In a robot's wrist this body tilts between two fork cheeks and carries the tool's reducer. Datum: where the axes cross; X to the tool, Y along the tilt axis.

1. The cheeks stand at Y±44; the fork's throat is at X−76. At X−55.5 a ø16 boss on each cheek reaches in to Y±38.
2. Tilt reducer: output face at Y−28, with a ø14 spigot 3 long, six M6 threads at R22 (±55°, ±90°, ±125° from X) and a 6 mm diamond pin at R22, 0°, that projects 6.5. A steel ring, ø55 with a ø30 bore and 3 thick, lies between the screws' heads and this body. The reducer's fixed case, ø72, begins at Y−30.
3. Trunnion: flange at Y42, ø56 spigot 5 long, six M4 screws on ø66; its ø24 end reaches Y19.
4. Tool reducer: flange ø79 at X58, ø62 pilot back to X41, six M4 screws on ø71.
5. Bevel gears, ø33, mesh at the centre, in oil.
6. Tilt ±120°, peak torque 96 Nm; 20 kg at the tool. Coolant outside. 1,500 yearly.

Two short cylinders that cross hold everything: a barrel of R45 along the tilt axis and a nose of about R40 toward the tool. The barrel ends at Y±42, which leaves 2 mm to each cheek.

A356 in T6 keeps the wrist light. It is cast in a gravity die round a sand core, since the inner rooms cross, then milled from both sides and from the nose.

Torque enters through a 7 mm web at Y−28 to −21. Six screws share 96 Nm at 22 mm, or 0.73 kN each. Friction carries that: at 0.15 each screw must clamp with 4.8 kN, and an M6 of class 8.8 gives about 10. A bare head would put those 10 kN on 44 mm² of A356, or 226 MPa, which is over its yield of about 200, so the steel ring goes under all six. They go in from the trunnion's side, through its 56 mm bore, which runs down to the web. On the other side a 74 mm recess clears the fixed case by 1 mm.

At the nose a 62 mm pilot, 18 mm deep, takes the tool reducer. Behind it a 36 mm passage lets the bevel gear through. The trunnion's M4 threads are 14 mm deep, as they are in aluminium.

The model, in build123d:

```python
"""Tilting body."""

import functools
import math
from collections import namedtuple
from build123d import *

Cut = namedtuple("Cut", "kind axis spots d start end core fine place", defaults=(0, 0, Pos()))
Wave = namedtuple("Wave", "name d pilot flange length screw holes output bolt bolts dowel dowels shoulder reach kg")


def polar(r, angle, centre=(0, 0)):
    return centre[0] + r * math.cos(math.radians(angle)), centre[1] + r * math.sin(math.radians(angle))


def circle_of(d, count, first=0, centre=(0, 0)):
    return [polar(d / 2, first + 360 * k / count, centre) for k in range(count)]


def oblong(u0, u1, v0, v1, r):
    """The four corner circles of a rounded rectangle."""
    return [(u0 + r, v0 + r, r), (u1 - r, v0 + r, r), (u1 - r, v1 - r, r), (u0 + r, v1 - r, r)]


MIDDLE = [(0, 0)]
STOCK = 3
LEAD_IN = 0.4
CHAMFER_RUN = 1  # edges are broken by LEAD_IN; the chamfer runs on to this depth where a cast skin stands out
MILLED_CORNER = 10
PITCH = {3: 0.5, 4: 0.7, 5: 0.8, 6: 1, 8: 1.25, 10: 1.5, 12: 1.75, 16: 2}
CLEAR = {3: 3.4, 4: 4.5, 5: 5.5, 6: 6.6, 8: 9, 10: 11, 12: 13.5, 16: 18}
GAUGE_PIN = 4  # zero 5: the tilt is at zero when pins in this hole and the fork's stand in line; zero 6: a pin here lines up with a notch in the tool flange
REDUCER_5 = Wave("strain wave gearbox, size 20, 80:1, 44 Nm", 93, 72, (30, 36), 36, 5, [polar(41, a) for a in range(-135, 180, 45)],
                 56, 6, [polar(22, s * a) for a in (55, 90, 125) for s in (1, -1)], (6, 9.5), [(22, 0)], 34, 49, 0.98)
REDUCER_6 = Wave("strain wave gearbox, size 17, 50:1, 21 Nm", 79, 62, (10, 17), 34, 4, circle_of(71, 6, 30),
                 50, 5, [polar(19, a) for a in (73, 107, 253, 287)], (5, 7), [(-19, 0)], 47, 64, 0.68)
OUTPUT_PILOT = (14, 3)


def zero_hole(axis, spot, start, end, place=Pos()):
    return Cut("jig ream", axis, [spot], GAUGE_PIN, start, end, place=place)


TILT_R, TILT_HALF, TILT_NOSE_R, TILT_FACE, BEND_FACE, OUTPUT_FACE = 45, 42, 40, 58, -28, 75
TRUNNION_SCREWS = circle_of(66, 6, 30)
TILT_WEB = BEND_FACE + 7
TILT_CUTS = {
    "left face": Cut("face", "Y", MIDDLE, 2 * TILT_R + 6, TILT_HALF + STOCK, TILT_HALF, 44),
    "trunnion bore": Cut("seat", "Y", MIDDLE, 56, TILT_HALF, TILT_WEB),
    "trunnion screws": Cut("tap", "Y", TRUNNION_SCREWS, 4, TILT_HALF, TILT_HALF - 14),
    "right face": Cut("face", "Y", MIDDLE, 2 * TILT_R + 6, -TILT_HALF - STOCK, -TILT_HALF, 60),
    "reducer room": Cut("face", "Y", MIDDLE, REDUCER_5.pilot + 2, -TILT_HALF, BEND_FACE),
    "output pilot": Cut("ream", "Y", MIDDLE, OUTPUT_PILOT[0], BEND_FACE, TILT_WEB),
    "output screws": Cut("hole", "Y", REDUCER_5.bolts, CLEAR[6], BEND_FACE, TILT_WEB),
    "output dowel": Cut("ream", "Y", REDUCER_5.dowels, REDUCER_5.dowel[0], BEND_FACE, TILT_WEB),
    "nose face": Cut("face", "X", MIDDLE, 2 * TILT_NOSE_R + 6, TILT_FACE + 2 * STOCK, TILT_FACE),
    "reducer pilot": Cut("seat", "X", MIDDLE, REDUCER_6.pilot, TILT_FACE, OUTPUT_FACE - REDUCER_6.length - 1),
    "bevel passage": Cut("spot", "X", MIDDLE, 36, OUTPUT_FACE - REDUCER_6.length - 1, 18),
    "reducer screws": Cut("tap", "X", REDUCER_6.holes, 4, TILT_FACE, TILT_FACE - 11),
    "zero 5": zero_hole("Z", (0, -18), TILT_R, TILT_R - 7),
    "zero 6": zero_hole("Z", (34, 0), TILT_NOSE_R + 1, TILT_NOSE_R - 6),
}


def on(way, spot=(0, 0), level=0):
    """The place at a spot and a level on an axis, with its Z along way ("+X", "-Y", ...)."""
    s, (u, v) = 1 if way[0] == "+" else -1, spot[:2]
    origin, x_dir, z_dir = {"X": ((level, u, v), (0, 1, 0), (s, 0, 0)), "Y": ((u, level, v), (1, 0, 0), (0, s, 0)),
                            "Z": ((u, v, level), (1, 0, 0), (0, 0, s))}[way[1]]
    return Plane(origin, x_dir, z_dir).location


def point(axis, spot, level):
    return on("+" + axis, spot, level).position


def rod(d, start, end, axis="Z", spot=(0, 0)):
    return Solid.make_cylinder(d / 2, abs(end - start), Plane(on("+" + axis, spot, min(start, end))))


def spun(corners, axis="Z", spot=(0, 0)):
    """A body of revolution through corners (radius, level) or (radius, level, fillet)."""
    with BuildPart() as part:
        with BuildSketch(Plane.XZ) as half:
            Polygon(*[c[:2] for c in corners], align=None)
            for r, level, radius in (c for c in corners if len(c) == 3):
                fillet(half.vertices().sort_by_distance((r, level, 0))[0], radius)
        revolve(axis=Axis.Z)
    return on("+" + axis, spot) * part.solid()


def belt(circles, axis="Z", level=0, inset=0):
    """The outline of a belt that runs anticlockwise round circles (u, v, radius)."""
    circles = [(u, v, r - inset) for u, v, r in circles]
    if len(circles) == 1:
        return Wire.make_circle(circles[0][2], Plane(on("+" + axis, circles[0], level)))
    pairs = list(zip(circles, circles[1:] + circles[:1]))
    normals = [math.degrees(math.atan2(b[1] - a[1], b[0] - a[0]) - math.acos((a[2] - b[2]) / math.dist(a[:2], b[:2]))) for a, b in pairs]
    edges = []
    for (a, b), before, after in zip(pairs, normals[-1:] + normals, normals):
        arc = [point(axis, polar(a[2], before + (after - before) % 360 * k / 2, a), level) for k in range(3)]
        edges += [Edge.make_three_point_arc(*arc), Edge.make_line(arc[2], point(axis, polar(b[2], after, b), level))]
    return Wire(edges)


def block(circles, axis, start, end, draft=0, edge=0, widest=None):
    """A prism on a belt outline. It narrows by draft from start, or both ways from widest; edge rounds its narrow ends."""
    if draft:
        levels = (start, end) if widest is None else (start, widest, end)
        solid = Solid.make_loft([belt(circles, axis, h, abs(h - levels[-2]) * math.tan(math.radians(draft))) for h in levels], ruled=True)
    else:
        solid = Solid.extrude(Face(belt(circles, axis, start)), point(axis, (0, 0), end - start))
    if edge:
        ends, k = (end,) if widest is None else (start, end), "XYZ".index(axis)
        solid = solid.fillet(edge, [e for e in solid.edges() if any(abs(tuple(e.center())[k] - h) < 1e-3 for h in ends)])
    return solid


def blend(part, radius, solid, mode=Mode.ADD):
    """Joins a solid to the part that is being built, or takes it out, with a fillet where the two meet."""
    add(solid, mode=mode)
    fillet(part.edges(Select.NEW), radius)


def pitch_of(cut):
    return cut.fine or PITCH[cut.d]


def drill_end(cut):
    """The level that the drill reaches under a thread or a reamed hole."""
    return cut.end + math.copysign(1 if cut.kind == "ream" else 2 * pitch_of(cut), cut.end - cut.start)


def drill_size(cut):
    return round(cut.d - 0.2, 1) if cut.kind == "ream" else round(cut.d - pitch_of(cut), 2)


def machine(cuts):
    """Takes the machined features out of the part that is being built."""
    for cut in cuts.values():
        if cut.kind == "flat":
            (u0, v0), (u1, v1) = cut.spots
            tools = [block(oblong(u0, u1, v0, v1, 1), cut.axis, cut.end, cut.start + math.copysign(0.5, cut.start - cut.end))]
        elif cut.kind == "square":
            tools = [block(oblong(u - cut.d / 2, u + cut.d / 2, v - cut.d / 2, v + cut.d / 2, MILLED_CORNER), cut.axis, cut.start, cut.end) for u, v in cut.spots]
        elif cut.kind == "slot":
            tools = [block([(*s, cut.d / 2) for s in cut.spots], cut.axis, cut.start, cut.end)]
        elif cut.kind == "keyway":
            tools = [box(0, cut.spots[0][0], -cut.d / 2, cut.d / 2, cut.end, cut.start)]
        elif cut.kind.endswith("seat"):
            r, lip = cut.d / 2, cut.start + math.copysign(LEAD_IN, cut.end - cut.start)
            tools = [spun([(0, cut.start), (r + LEAD_IN, cut.start), (r, lip), (r, cut.end), (0, cut.end)], cut.axis, s) for s in cut.spots]
        elif cut.kind == "rim":
            r = cut.d / 2 - LEAD_IN
            tools = [spun([(r, cut.start), (r + CHAMFER_RUN, cut.end), (r + 2 * CHAMFER_RUN, cut.start)], cut.axis, s) for s in cut.spots]
        elif cut.kind == "outline":
            foot, beyond = ([(*s, cut.d / 2 - LEAD_IN + k * CHAMFER_RUN) for s in cut.spots] for k in (1, 2))
            tools = [block(beyond, cut.axis, cut.end, cut.start) - block(foot, cut.axis, cut.end, cut.start, 45)]
        elif cut.kind == "mouth":
            r = cut.d / 2 + LEAD_IN
            tools = [spun([(0, cut.start), (r, cut.start), (r - CHAMFER_RUN, cut.end), (0, cut.end)], cut.axis, s) for s in cut.spots]
        elif cut.kind in ("jig ream", "jig blind"):
            apex = cut.end + math.copysign(0.3 * cut.d, cut.end - cut.start)
            tools = [spun([(0, cut.start), (cut.d / 2, cut.start), (cut.d / 2, cut.end), (0, apex)], cut.axis, s) for s in cut.spots]
        else:
            tools = [rod(cut.d, cut.start, cut.end, cut.axis, s) for s in cut.spots]
        add([cut.place * tool for tool in tools], mode=Mode.SUBTRACT, clean=False)
        if cut.kind in ("tap", "jig", "ream"):
            add([cut.place * rod(drill_size(cut), cut.end, drill_end(cut), cut.axis, s) for s in cut.spots], mode=Mode.SUBTRACT, clean=False)


@functools.cache
def tilt_outside():
    side = TILT_HALF + STOCK
    with BuildPart() as part:
        add(spun([(0, -side), (TILT_R - 1.5, -side), (TILT_R, 0), (TILT_R - 1.5, side), (0, side)], "Y"))
        blend(part, 6, spun([(0, 0), (TILT_NOSE_R + 1, 0), (TILT_NOSE_R, TILT_FACE + 2), (0, TILT_FACE + 5)], "X"))
        add(spun([(0, BEND_FACE - STOCK), (32, BEND_FACE - STOCK, 3), (34, -side), (0, -side)], "Y"), mode=Mode.SUBTRACT)
    return part.part


def tilt_room():
    return (spun([(0, BEND_FACE + 10), (24, BEND_FACE + 10, 4), (25, TILT_HALF), (24, TILT_HALF + 25), (0, TILT_HALF + 25)], "Y")
            + spun([(0, 0), (15, 0), (15, 43), (28, 43, 3), (28, TILT_FACE + 25), (0, TILT_FACE + 28)], "X"))


def box(x0, x1, y0, y1, z0, z1):
    return Solid.make_box(x1 - x0, y1 - y0, z1 - z0, Plane((x0, y0, z0)))


outside = tilt_outside()
room = tilt_room()
cuts = TILT_CUTS

with BuildPart() as part:
    add(outside)
    add(room, mode=Mode.SUBTRACT)
    machine(cuts)

result = part.part
```
